- Carries a front swivel castor of a server lifter and joins it to the low leg behind.
- Datum: x from the mast's front face, negative forward; z from the floor; y from the centre plane.
- Castor: top plate 80 x 82 mm, four M8 holes at 64 (x) by 66 (y), swivel axis at x = -548, y = 268.5, mounting face at z = 117. It must unbolt from below.
- Leg: box tube with a 3 mm wall, y 245 to 283, front end cut at 45 degrees from x = -437, z = 88 down to x = -380, z = 31.
- The lowered platform stays behind x = -465 and above z = 133. Its support arm, inside y = 240, has a 45-degree chin through x = -435, z = 96.
- Outer limit y = 320.
- Load: 1.5 kN up at the wheel, 28 mm ahead of the swivel axis at worst.
- 600 a year; no dies.

One bent plate does it: a level part over the castor, and a part sloping down at 45 degrees that lies on the leg's cut end. From the wheel at x = -576 to the start of the weld at x = -437 the lever is 139 mm, so 208 Nm. S235 plate 88 mm wide and 15.9 mm thick sees 56 MPa.

The thickness also takes blind M8 threads 10 mm deep, so the castor unbolts from below and the top stays smooth. The plate is plasma cut and bent on the press brake at an inside radius of 25.4 mm, over its own thickness. The bend starts 9 mm behind the castor's plate, which therefore sits on flat metal.

The plate is wider than the leg on both sides, which leaves ledges for fillet welds along the leg's sides. It ends 13 mm short of the cut's lower edge, where 8.5 mm of the tube's mouth stays open, so no weld runs across that end. The two side welds are 68 mm long; with a 2 mm throat they see about 80 MPa from the 245 Nm at their middle. It clears the arm's chin by 7 mm.

CAD program (FreeCAD, mm):

```python
"""Toe. x and z are the brief's; y = 0 is the castor's swivel axis, 268.5 from the centre plane."""

from math import cos, radians, sin, tan
import FreeCAD as App
import Part
from FreeCAD import Vector

TOE_T, TOE_R, TOE_W, TOE_TIP, TOE_KNEE, TOE_TOP, TOE_DROP = 15.88, 25.4, 88, -603, -482, 133, 93
FRONT_CASTOR = Vector(-548, 0, TOE_TOP - TOE_T)
CASTOR_HOLES = (64, 66)

TOE_TAP, TOE_DRILL = 10, 12.2

# The knee turns down 45 degrees about one centre, at inside radius TOE_R
outer = TOE_R + TOE_T
bend_x = TOE_KNEE - outer * tan(radians(22.5))
bend_z = TOE_TOP - outer
s = sin(radians(45))


def point(x, z):
    return Vector(x, -TOE_W / 2, z)


def knee(radius):
    mid_x = bend_x + radius * sin(radians(22.5))
    mid_z = bend_z + radius * cos(radians(22.5))
    return Part.Arc(
        point(bend_x, bend_z + radius),
        point(mid_x, mid_z),
        point(bend_x + radius * s, bend_z + radius * s),
    ).toShape()


top = Part.makePolygon([
    point(bend_x, TOE_TOP - TOE_T),
    point(TOE_TIP, TOE_TOP - TOE_T),
    point(TOE_TIP, TOE_TOP),
    point(bend_x, TOE_TOP),
])
slope = Part.makePolygon([
    point(bend_x + outer * s, bend_z + outer * s),
    point(TOE_KNEE + TOE_DROP, TOE_TOP - TOE_DROP),
    point(TOE_KNEE + TOE_DROP - TOE_T * s, TOE_TOP - TOE_DROP - TOE_T * s),
    point(bend_x + TOE_R * s, bend_z + TOE_R * s),
])
profile = Part.Wire(top.Edges + [knee(outer)] + slope.Edges + [knee(TOE_R)])
toe = Part.Face(profile).extrude(Vector(0, TOE_W, 0))

tip_corners = [
    e for e in toe.Edges
    if e.BoundBox.XMax < TOE_TIP + 0.01 and e.BoundBox.ZLength > 1
]
toe = toe.makeFillet(5, tip_corners)

# M8, blind
for x in (-CASTOR_HOLES[0] / 2, CASTOR_HOLES[0] / 2):
    for y in (-CASTOR_HOLES[1] / 2, CASTOR_HOLES[1] / 2):
        hole = FRONT_CASTOR + Vector(x, y, 0)
        toe = toe.cut(Part.makeCylinder(8 / 2, TOE_TAP, hole))
        toe = toe.cut(Part.makeCylinder(6.8 / 2, TOE_DRILL, hole))

result = toe
Part.show(result)
```
